- Takes five cable cores (5 V, ground, three signals, 20 mA) across from potting resin to a sensor board inside an oil-filled motor.
- Datum: the plug's foot, z towards the board.
- Board socket: body 2.4 × 10.4 mm, from the board at z 11.5 down to z 7. Five contacts for 0.5 mm pins, 2 mm apart. One long side has a key, 2 mm wide and 1 mm proud.
- Resin: surface at z 3. The 0.34 mm² stranded cores are soldered below the foot, with 11.5 mm of depth there.
- A metal ring round the plug locates it in an oval slot, 13.7 × 5.7 mm.
- The board is pushed on blind, once per assembly or repair.
- No oil may creep through the plug into the cores.
- 1,000 a year.

Oil creeps along stranded wire, so each contact is one solid pin from solder tail to tip. The tails are 1 mm thick and 3 mm long, and end deep in the resin, where the strands stop. The body is a PA6 moulding, an insulator that suits warm oil.

Its outline is a 13.5 × 5.5 mm oval, 0.1 mm clear of the slot all round, so the ring sets its position. It is 10.5 mm tall, which leaves 1 mm to the board.

A blind push could bend 0.5 mm pins. I sink them in a shroud 4 mm deep, with their tips 0.8 mm below its mouth. The socket is therefore guided before any pin touches it, helped by a 0.3 mm chamfer. The shroud has 0.1 mm clearance a side, and a 2.2 mm keyway through one wall, so the board cannot go on reversed. With a square mouth, the keyway would stop the key on the wall if the board were more than 0.1 mm off lengthwise. Its two side edges therefore have the same 0.3 mm chamfer at the mouth, and take the key in from up to 0.4 mm off. The pins enter the socket by 2.7 mm.

CAD program (build123d, mm):

```python
"""Hall plug. Its shroud has a lead-in and a keyway, and guides the board's socket before the pins meet it."""

from build123d import *

lead = 0.4
connector_w = 5.5
connector_len = 13.5
connector_play = 0.2
tail_pin_len = 3
hall_pitch, hall_pin_d, hall_plug_h, hall_shroud, hall_socket_size = 2, 0.5, 10.5, 4, (2.4, 10.4, 4.5)
hall_key_w, hall_lead = 2, 0.3
BASE = (Align.CENTER, Align.CENTER, Align.MIN)
TOP = (Align.CENTER, Align.CENTER, Align.MAX)
hall_poles = [k * hall_pitch for k in (-2, -1, 0, 1, 2)]


def connector_body(height, poles, tail_d):
    """An oval insulator on z = 0, with the solder tails of its solid contacts below."""
    with BuildPart() as body:
        with BuildSketch():
            SlotOverall(connector_len, connector_w, rotation=90)
        extrude(amount=height)
        chamfer(body.edges().group_by(Axis.Z)[-1], lead)
        with Locations([(0, y) for y in poles]):
            Cylinder(tail_d / 2, tail_pin_len, align=TOP)
    return body.part


w, l = [size + connector_play for size in hall_socket_size[:2]]
with BuildPart() as body:
    add(connector_body(hall_plug_h, hall_poles, 2 * hall_pin_d))
    with Locations((0, 0, hall_plug_h)):
        Box(w, l, hall_shroud, align=TOP, mode=Mode.SUBTRACT)
    chamfer(body.faces().sort_by(Axis.Z)[-1].inner_wires()[0].edges(), hall_lead)
    with Locations((connector_w / 2, 0, hall_plug_h)):
        Box(connector_w - w, hall_key_w + connector_play, hall_shroud, align=TOP, mode=Mode.SUBTRACT)
    mouth = (hall_key_w + connector_play) / 2 + hall_lead
    with BuildSketch(Plane.YZ):  # a V along the keyway gives its two side edges the same lead-in
        Polygon((0, hall_plug_h - mouth), (mouth, hall_plug_h), (-mouth, hall_plug_h), align=None)
    extrude(amount=connector_w / 2, mode=Mode.SUBTRACT)
    with Locations([(0, y, hall_plug_h - hall_shroud) for y in hall_poles]):
        Cylinder(hall_pin_d / 2, hall_shroud - 0.8, align=BASE)

result = body.part
```
